- Closes the outboard side of a wheel-drive gearbox that swings on a floor robot's chassis. There is one on each side of the robot, and the two gearboxes are mirror images about the line through their shafts.
- Datum: pivot axis at u 0, w outboard from the motor's face.
- Gear case: open at w 8, outline 14.3 radius along the line of shafts and 22.5 round the axle at u 44.8. Screw bosses at (-9, 0) and (52.2, ±15.9), pilot 1.75.
- Pins, 2 mm, end at w 13, at u 14 and 28.
- Gears reach w 8.4 at u 14, 12.2 at u 28, and 11.8 at u 44.8. The last is 27.2 across, with a 4.2 hole in its outboard face.
- Chassis bearing on the pivot: bore 7.3, w 14.3 to 17.3. Its inner face limits the cover's body.
- Loads: 19 N between the last two gears at peak; about 13 N at the pivot at rest (6 upward, 12 rearward), shared with a larger bearing inboard.
- 300,000 a year.

Because the two gearboxes mirror each other about the line of shafts, a cover that is symmetric about that line fits both. One tool then makes all 300,000.

It is moulded in glass-filled nylon, to hold the pin ends steady against the tooth load. The walls are 1.6 mm and the outer face stands at w 14, which leaves 0.3 mm to the bearing. A 2.5 mm bevel runs round the outer edge.

The pins end in blind holes, so they can't work out. A post at u 14 comes down to 0.2 mm above the first gear. At u 28 the wall itself limits the gear's play, also to 0.2 mm. A 3.9 mm post enters the hole in the axle's gear and steadies its free end.

The pivot stub is 7 mm across and ends at w 17; it is cored from inside to avoid a thick lump. The screw heads sink to w 9.6, which lets short screws reach the case.

The model, in CadQuery:

```python
"""Arm cover."""

import math
import cadquery as cq

DRAFT = 1
RIB_DRAFT = 0.6
SMALL = dict(pilot=1.75, clear=2.6, boss=4.6, head=5)
FINE, COARSE = 0.5, 0.6  # modules
PINION_Z = 11
FIRST_Z = 45
SECOND_Z = 44
IDLER_Z = 12
WHEEL_Z = 44
FIRST_U = FINE * (PINION_Z + FIRST_Z) / 2
SECOND_U = FIRST_U + FINE * (IDLER_Z + SECOND_Z) / 2
WHEEL_U = SECOND_U + COARSE * (IDLER_Z + WHEEL_Z) / 2
FIRST_W = (2.8, 5.2, 8.4)
OUTPUT_W = (8.5, 12.2)
END_PLAY = 0.2
PIN = (2, 12, 1)  # diameter, length, w of its foot
CASE_R = 14.3
CASE_WALL = 1.6
CASE_SPLIT = 8
CASE_T = 14
CASE_BEVEL = 2.5
CASE_SCREW = (-9, 0)
ARM_R = 22.5
STUB_D = 7
ARM_SCREWS = [CASE_SCREW, *[(WHEEL_U + 17.5 * math.cos(math.radians(a)), 17.5 * math.sin(math.radians(a))) for a in (65, -65)]]


def cones(points, d0, d1, z0, z1):
    """An upright cone at each point, d0 across at z0 and d1 at z1."""
    cone = cq.Solid.makeCone(d0 / 2, d1 / 2, abs(z1 - z0), cq.Vector(0, 0, z0), cq.Vector(0, 0, z1 - z0))
    return cq.Workplane("XY").pushPoints(points).eachpoint(lambda loc: cone.moved(loc))


def taper(z0, z1, angle=RIB_DRAFT):
    return 2 * abs(z1 - z0) * math.tan(math.radians(angle))


def posts(points, d, z0, z1):
    """Drafted bosses that stand on z0 and are d across at their tip, z1."""
    return cones(points, d + taper(z0, z1), d, z0, z1)


def cored(points, d, z0, z1):
    """Drafted holes that are d across at their mouth, z0."""
    return cones(points, d, d - taper(z0, z1, 0.5), z0, z1)


def bores(points, d, z0, z1):
    return cq.Workplane("XY", origin=(0, 0, z0)).pushPoints(points).circle(d / 2).extrude(z1 - z0)


def case_block(length, end_r, w, z1, bevel):
    """The drafted case, w inside its outline, with its top edge bevelled."""
    r, end_d = CASE_R - w, 2 * (end_r - w)
    return (
        cq.Workplane("XY", origin=(length / 2, 0, CASE_SPLIT))
        .slot2D(length + 2 * r, 2 * r)
        .extrude(z1 - CASE_SPLIT, taper=DRAFT)
        .union(cones([(length, 0)], end_d, end_d - taper(CASE_SPLIT, z1, DRAFT), CASE_SPLIT, z1))
        .faces(">Z")
        .edges()
        .chamfer(bevel)
    )


CASE_SCREW_SEAT = CASE_SPLIT + CASE_WALL


def gear_cover(length, end_r, screws):
    """The half that closes the case and steadies the pins."""
    pins = [(FIRST_U, 0), (SECOND_U, 0)]
    screw_rib = (
        cq.Workplane("XY", origin=((CASE_SCREW[0] - CASE_R) / 2, 0, CASE_SPLIT))
        .rect(CASE_SCREW[0] + CASE_R, 6.6)
        .extrude(CASE_T - CASE_SPLIT, taper=-DRAFT)
    )
    room = (
        case_block(length, end_r, CASE_WALL, CASE_T - CASE_WALL, CASE_BEVEL - 0.9)
        .cut(cones(pins[:1], 5.2, 5, CASE_T, FIRST_W[2] + END_PLAY))
        .cut(cones(screws, 7.2, 7, CASE_T, CASE_SPLIT))
        .cut(screw_rib)
    )
    return (
        case_block(length, end_r, 0, CASE_T, CASE_BEVEL)
        .cut(room)
        .cut(bores(pins, PIN[0] + 0.06, 0, PIN[1] + PIN[2] + 0.3))
        .cut(cored(screws, 4.7, CASE_T + 1, CASE_SCREW_SEAT))
        .cut(bores(screws, SMALL["clear"], 0, CASE_T))
    )


def make_arm_cover():
    return (
        gear_cover(WHEEL_U, ARM_R, ARM_SCREWS)
        .union(posts([(0, 0)], STUB_D, CASE_T - 0.5, CASE_T + 3))
        .union(posts([(WHEEL_U, 0)], 3.9, CASE_T - 1, OUTPUT_W[0]))
        .cut(cored([(0, 0)], STUB_D - 3.2, CASE_T - CASE_WALL - 1, CASE_T + 1.4))
    )


result = make_arm_cover()
```
